Robot vacuums miss the dust along a wall unless something sweeps it inward. This brush does so, turning flat over the floor at 180 rpm under each front corner.

Heights are above the floor, radii from the brush's axis.

- Drive stub: a 4.2 mm square from height 17.2 down to 12.5, with a pilot hole for a 2.2 mm screw from below. 0.025 N·m, 0.08 in a jam.
- The bottom cover, from 10.4 to 14.8, has a 31 mm hole round the axis, which breaks out through the cover's edge at the robot's corner.
- Over that opening hangs the bumper strip, its underside at 15. It begins 12.5 mm from the axis, or 10 mm when the bumper is knocked in.
- Must sweep the floor to a radius of at least 56, the side of the body.
- Anything stiff stays within a radius of 32; soft bristles may brush past the roller's guard.
- Bristles come as fused nylon tufts, 3 x 0.7 mm and 40 long.
- Hair, grit and wet floors; owners replace it with a screwdriver.
- 400,000 a year, two per robot.

Bristles must bend over cables and table legs for years, while their holder must not crack. Nylon suits the holder, and it is injected round the roots of the tufts. No glue or staple is needed.

Two opposite arms balance the brush. They slope down at 18° from the hub to 2.6 mm above the floor and end at a radius of about 29, inside the stiff limit. Each grips its tuft over about 6.5 mm. The tufts lie bent on the floor and sweep to a radius of 62, past the body's side.

The hub is a cup 28 mm wide that rises into the cover's hole. It leaves a gap of 1.5 mm to the cover and, where the hole is open, 0.6 mm under the bumper strip, so hair finds little room to enter. Inside, a post carries a 4.3 mm square socket that takes the torque. The screw only holds the brush up, against 1.6 mm of plastic, and its head is sunk in a 5 mm well away from the floor.

CAD program (build123d, mm):

```python
"""Side brush. The hub and its two arms; z = 0 on the floor."""

from math import cos, radians, sin, tan
from build123d import *

DRAFT = 0.6
SMALL_CLEAR = 2.4
FLOOR_TOP = 23.5
STRIP_Z = 15
BRUSH_HUB_R, BRUSH_ARM, BRUSH_REACH, BRUSH_SLOPE, BRUSH_Z = 14, 30, 62, 18, 8.2
ARM_T, TUFT_T, TUFT_W, TUFT_ROOT = 2.8, 0.7, 3, 7  # TUFT_ROOT: its depth in the arm, measured along the underside
BRUSH_SQUARE = 4.2
REAR = Plane.XZ


def figure(points, r=0):
    """A polygon with corners of radius r; a third number gives a corner its own."""
    turn = sum(a[0] * b[1] - a[1] * b[0] for a, b in zip(points, [*points[1:], points[0]]))
    points = list(points if turn > 0 else points[::-1])
    corners = [Vector(p[0], p[1]) for p in points]
    bends = [rounded(corners[k - 1], corners[k], corners[(k + 1) % len(points)], p[2] if len(p) > 2 else r) for k, p in enumerate(points)]
    edges = []
    for bend, following in zip(bends, [*bends[1:], bends[0]]):
        if len(bend) > 1:
            edges.append(Edge.make_three_point_arc(*bend))
        if (following[0] - bend[-1]).length > 1e-6:
            edges.append(Edge.make_line(bend[-1], following[0]))
    return Sketch([Face(Wire(edges))])


def rounded(before, corner, after, r):
    """The start, middle and end of the arc that rounds a corner."""
    if not r:
        return [corner]
    back, on = (before - corner).normalized(), (after - corner).normalized()
    half = radians(back.get_angle(on)) / 2
    return [corner + back * (r / tan(half)), corner + (back + on).normalized() * (r / sin(half) - r), corner + on * (r / tan(half))]


def slab(x0, x1, y0, y1, r=0):
    return figure([(x0, y0), (x1, y0), (x1, y1), (x0, y1)], r)


def tile(w, h, *spots, r=0):
    with BuildSketch() as sketch:
        with Locations(*(spots or [(0, 0)])):
            RectangleRounded(w, h, r) if r else Rectangle(w, h)
    return sketch.sketch


def prisms(sketch, start, end, draft=0, plane=Plane.XY, r=0):
    """The sketch drawn from start to end, narrowing toward end by its draft; r rounds the edges of that end."""
    root = Plane(plane.offset(start).origin, z_dir=plane.z_dir * (1 if end > start else -1))
    solids = [Solid.extrude(plane.offset(start) * face, plane.z_dir * (end - start)) for face in sketch.faces()]
    sides = lambda solid: [face for face in solid.faces() if abs(face.normal_at().dot(plane.z_dir)) < 0.5]
    solids = [solid.draft(sides(solid), root, draft) for solid in solids] if draft else solids
    return [solid.fillet(r, solid.faces().sort_by(Axis(root.origin, root.z_dir))[-1].edges()) for solid in solids] if r else solids


def pad(sketch, start, end, draft=0, plane=Plane.XY, r=0):
    add(prisms(sketch, start, end, draft, plane, r))


def pocket(sketch, start, end, draft=0, plane=Plane.XY, r=0):
    add(prisms(sketch, start, end, draft, plane, r), mode=Mode.SUBTRACT)


def trim(sketch, start, end, draft=0, plane=Plane.XY):
    add(prisms(sketch, start, end, draft, plane), mode=Mode.INTERSECT)


def lathe(profile, *spots, plane=Plane.XY, mode=Mode.ADD):
    """A profile of (radius, height) revolved at each spot."""
    solid = Solid.revolve(Plane.XZ * figure(profile).face(), 360, Axis.Z)
    add([plane.location * Pos(x, y) * solid for x, y in spots or [(0, 0)]], mode=mode)


BRUSH_SHOULDER, BRUSH_STUB = -6.3, -11
ARM_SLOPE = Pos(BRUSH_HUB_R - 2, 0, BRUSH_Z) * Rot(0, BRUSH_SLOPE, 0)  # the underside of a brush arm
ARM_END = BRUSH_ARM - BRUSH_HUB_R + 2


def make_bristles(straight=False):
    """A tuft as it lies, bent on the floor; free it is straight, and its tip hangs 7 lower."""
    low = (ARM_T - TUFT_T) / 2
    at = lambda along, up: tuple((ARM_SLOPE * Pos(along, 0, up)).position)[::2]
    root, knee = ARM_END - TUFT_ROOT, (BRUSH_Z + low * cos(radians(BRUSH_SLOPE))) / sin(radians(BRUSH_SLOPE))
    if straight:
        side = [at(root, low), at(BRUSH_REACH, low), at(BRUSH_REACH, low + TUFT_T), at(root, low + TUFT_T)]
    else:
        x = at(knee, low)[0]
        side = [at(root, low), (x, 0, 40), (BRUSH_REACH + 1, 0), (BRUSH_REACH + 1, TUFT_T), (x + TUFT_T * tan(radians(BRUSH_SLOPE / 2)), TUFT_T, 40 - TUFT_T), at(root, low + TUFT_T)]
    mouth = BRUSH_ARM + 2
    strands = [figure([(mouth, k * 0.5 - 0.5), (BRUSH_REACH - abs(k), k * 2.4 - 0.8), (BRUSH_REACH - abs(k), k * 2.4 + 0.8), (mouth, k * 0.5 + 0.5)]) for k in (-2, -1, 0, 1, 2)]
    with BuildPart() as part:
        pad(figure(side), -10, 10, plane=REAR)
        trim(slab(0, mouth, -TUFT_W / 2, TUFT_W / 2) + strands, -20, 20)
    return part.part


seat, top = FLOOR_TOP + BRUSH_STUB, FLOOR_TOP + BRUSH_SHOULDER
with BuildPart() as part:
    lathe([(SMALL_CLEAR / 2, seat - 1.6), (2.5, seat - 1.6), (2.6, BRUSH_Z - 0.2), (BRUSH_HUB_R, BRUSH_Z - 0.2), (BRUSH_HUB_R - 0.2, STRIP_Z - 0.6), (BRUSH_HUB_R - 1.9, STRIP_Z - 0.6),
           (BRUSH_HUB_R - 2, BRUSH_Z + 2), (4.4, BRUSH_Z + 2), (4.2, top), (SMALL_CLEAR / 2, top)])
    pocket(tile(BRUSH_SQUARE + 0.1, BRUSH_SQUARE + 0.1, r=0.5), top, seat, DRAFT)
    for turn in (0, 180):
        pad(figure([(-0.6, -4), (ARM_END, -2.9, 1.5), (ARM_END, 2.9, 1.5), (-0.6, 4)]), 0, ARM_T, 20, Plane(Rot(0, 0, turn) * ARM_SLOPE))
        add(Rot(0, 0, turn) * make_bristles(), mode=Mode.SUBTRACT)

result = part.part
```
